In a torch slide, this part closes the rear of the slide's housing and carries the rear bearings of its screw and rods. The datum is the screw's axis at the housing's rear face; x points outward, z up.

1. Two ball bushes, 19 x 29 mm, at z 19 and -19.
2. Two screw bearings, 6 x 13 x 5 mm, side by side, flush with the rear face, 29 mm behind the datum.
3. Four M4 screws pass from the motor mount behind into the housing, at x -12 and 1, z ±32. Housing and mount must both line up with the screw.
4. A moving rib, at x -14 to -9.5 and z ±12, ends its stroke here: first on two rubber pads, 6 mm across and 2 mm high, then 0.7 mm later on solid metal. A switch, M5 x 0.5 and 18 mm long, must sense it at x -12, untouched.
5. A plate lies along x -19.
6. Loads: 250 N along the screw, 310 N across each bush.
7. 400 a year.

Rods and screw bind unless they are parallel, so all three seats are bored in one set-up. That settles a single milled block of 6061-T6, as thick as the bushes are long, 29 mm. It is 38 x 74 mm, with its outer edges bevelled by 4 mm. The bushes' bores are 0.03 mm over size, and retaining compound holds the bushes in them.

The screw's seat is 10 mm deep from the rear and ends on a shoulder with a 10.6 mm hole, which takes the thrust toward the front; the motor mount takes it toward the rear. Between the seat and each bush 3 mm of metal remains. The thinnest wall is 1.3 mm, between a bush and the screw hole at x 1.

Dowel holes in the front face line the block up with the housing, and others in the rear face line up the mount.

The pads sit in recesses 1.3 mm deep, so they stand 0.7 mm proud before the rib meets the face. The switch's thread lies between them, and the switch is set just below that face, so nothing strikes it.

The model, in CadQuery:

```python
"""Bearing block."""

import cadquery as cq

CLEARANCE = {2.5: 2.9, 3: 3.4, 4: 4.5, 5: 5.5, 6: 6.6, 8: 9}
LEAD_IN = 0.5
SLIP = 0.03
TIGHT, SNUG = 0.02, 0.01  # the seats of the rear dowels and of the bearings are so much under size; the front dowels' holes are TIGHT over size
B686 = (6, 13, 5)
SLIDE_HALF = 37
BUFFER_H = 2
SENSOR_L = 18
SLIDE_W = 38
SLIDE_BEVEL = 4
ROD_Z = 19
BUSH_D = 19
BUSH_L = 29
TIE_SCREWS = [(x, z) for x in (-12, 1) for z in (-32, 32)]
TIE_DOWELS, MOUNT_DOWELS, CROSS_SENSOR_X = [(-5.5, -32), (-5.5, 32)], [(10, -31), (10, 31)], -12
STOP_BUFFERS = [(CROSS_SENSOR_X, z) for z in (-7.5, 7.5)]
BUFFER_SEAT = 7
BUFFER_PROUD = 0.7

RODS = [(0, -ROD_Z), (0, ROD_Z)]

# Both planes have local (x, y) = (x, z) and look along -Y
front = cq.Workplane("XZ")
rear = cq.Workplane("XZ", origin=(0, BUSH_L, 0))

part = (
    cq.Workplane("XY")
    .box(SLIDE_W, BUSH_L, 2 * SLIDE_HALF, centered=(True, False, True))
    .faces(">X").edges("|Y").chamfer(SLIDE_BEVEL)
)

# Seats of the bushes and the bearings, with their lead-ins
part = (
    part.copyWorkplane(rear)
    .pushPoints(RODS).circle((BUSH_D + SLIP) / 2).cutBlind(BUSH_L)
    .copyWorkplane(rear)
    .circle((B686[1] - SNUG) / 2).cutBlind(2 * B686[2])
    .faces(">Y").edges("%CIRCLE").chamfer(LEAD_IN)
)

part = (
    part.copyWorkplane(front).hole(10.6)
    .copyWorkplane(front).pushPoints([(CROSS_SENSOR_X, 0)]).hole(4.5)
    .copyWorkplane(front).pushPoints([(CROSS_SENSOR_X, 0)]).hole(5, SENSOR_L + 1)  # M5 x 0.5
    .copyWorkplane(front).pushPoints(TIE_SCREWS).hole(CLEARANCE[4])
    .copyWorkplane(front).pushPoints(TIE_DOWELS).hole(3 + TIGHT, 7)
    .copyWorkplane(rear).pushPoints(MOUNT_DOWELS).circle((3 - TIGHT) / 2).cutBlind(7)
    .copyWorkplane(front).pushPoints(STOP_BUFFERS).hole(BUFFER_SEAT, BUFFER_H - BUFFER_PROUD)
)

result = part
```
